- Lower housing of a small dosing pump; encloses its motor and control board.
- Datum: on the underside, below the centre of the pump head, x right, y back, z up, mm.
- Pump head: a 105 × 105 block from z 70 upward, about 7 N with its motor. Separate side plates at x ±52.5 carry it; each has M3 screws at y ±25, z 11.
- Control board: behind the front, on four M3 standoffs at x ±44, z 10.5 and 47.5. Buttons of 6.2 mm at (x, z) −43, 35; −29, 35; −43, 19; 16, 18; 26, 18; 36, 18 stand 2.5 proud and should not pass the head's front. Lamp, 3 mm, at −31, 43; digits 30 × 16 at 27, 34.5.
- Cable gland M12 at the rear, x −30, z 30.
- Rubber feet, 10 mm, at (±44, −38) and (±28, 38).
- Drips, ethanol; 400 a year.

The side plates carry the head, so the case has to join them, pass their load to the feet, hold the board and keep drips out. I bend front, floor and rear from one sheet of 1.5 mm aluminium 5052, which folds without cracking and keeps the pump light, and powder-coat it.

The front face stands at y −49.5, 3 mm behind the head's front edge. The buttons, 2.5 mm proud, stay under that overhang, where drips and knocks miss them. The rear is flush with the head.

From the floor a tab, 64 mm wide and 18 mm high, turns up on each side with two M3 clinch nuts for the side plate. Cut-outs beside the tabs let them bend without tearing the floor's edge.

Button holes are 7 mm, and the window for the digits is 1 mm wider and higher than the display, so a slightly misplaced board does not bind.

CAD program (CadQuery, mm):

```python
"""Pump case."""

import cadquery as cq

SHEET = 1.5
BEND_R = 3
PUMP_W = 108
PUMP_D = 105
CASE_H = 70
PUMP_FRONT = -49.5
PUMP_X = PUMP_W / 2 - SHEET
CASE_SCREWS = [(-25, 11), (25, 11)]
PUMP_KEYS, PUMP_LAMP, DIGITS_AT, DIGITS = [(-43, 35), (-29, 35), (-43, 19), (16, 18), (26, 18), (36, 18)], (-31, 43), (27, 34.5), (30, 16)
PUMP_BOARD_Z = 29
PUMP_HOLES = [(x, y) for x in (-44, 44) for y in (-18.5, 18.5)]
PUMP_GLAND = (-30, 30)


def fold(length, width, height):
    """A sheet folded up at both ends of its length, which runs along x."""
    outer = (
        cq.Workplane("XY")
        .box(length, width, height, centered=(True, True, False))
        .edges("|Y and <Z")
        .fillet(BEND_R)
    )
    inner = (
        cq.Workplane("XY")
        .box(length - 2 * SHEET, width, height, centered=(True, True, False))
        .edges("|Y and <Z")
        .fillet(BEND_R - SHEET)
        .translate((0, 0, SHEET))
    )
    return outer.cut(inner)


# Front, floor and back
case = (
    fold(PUMP_D / 2 - PUMP_FRONT, 2 * PUMP_X, CASE_H)
    .rotate((0, 0, 0), (0, 0, 1), 90)
    .translate((0, (PUMP_D / 2 + PUMP_FRONT) / 2, 0))
)

# Notches in the floor, then the side flaps between them
notches = (
    cq.Workplane("XY")
    .pushPoints([(-PUMP_X, 0), (PUMP_X, 0)])
    .box(10, 68, 4 * SHEET)
    .edges("|Z")
    .fillet(1)
)
case = case.cut(notches).union(fold(2 * PUMP_X, 64, 18))

# Case screws, through both side flaps
case = case.cut(
    cq.Workplane("YZ").pushPoints(CASE_SCREWS).circle(4.2 / 2).extrude(PUMP_X + 1, both=True)
)

# Cable exit in the back
case = case.cut(
    cq.Workplane("XZ", origin=(0, PUMP_D / 2, 0))
    .pushPoints([PUMP_GLAND])
    .circle(12.3 / 2)
    .extrude(SHEET)
)

# Front panel: board posts, keys, lamp and digits
panel = cq.Workplane("XZ", origin=(0, PUMP_FRONT, 0))
posts = [(x, y + PUMP_BOARD_Z) for x, y in PUMP_HOLES]
for places, d in ((posts, 4.2), (PUMP_KEYS, 7), ([PUMP_LAMP], 3.4)):
    case = case.cut(panel.pushPoints(places).circle(d / 2).extrude(-SHEET))

digits = (
    panel.pushPoints([DIGITS_AT])
    .rect(DIGITS[0] + 1, DIGITS[1] + 1)
    .extrude(-SHEET)
    .edges("|Y")
    .fillet(0.5)
)
case = case.cut(digits)

result = case
```
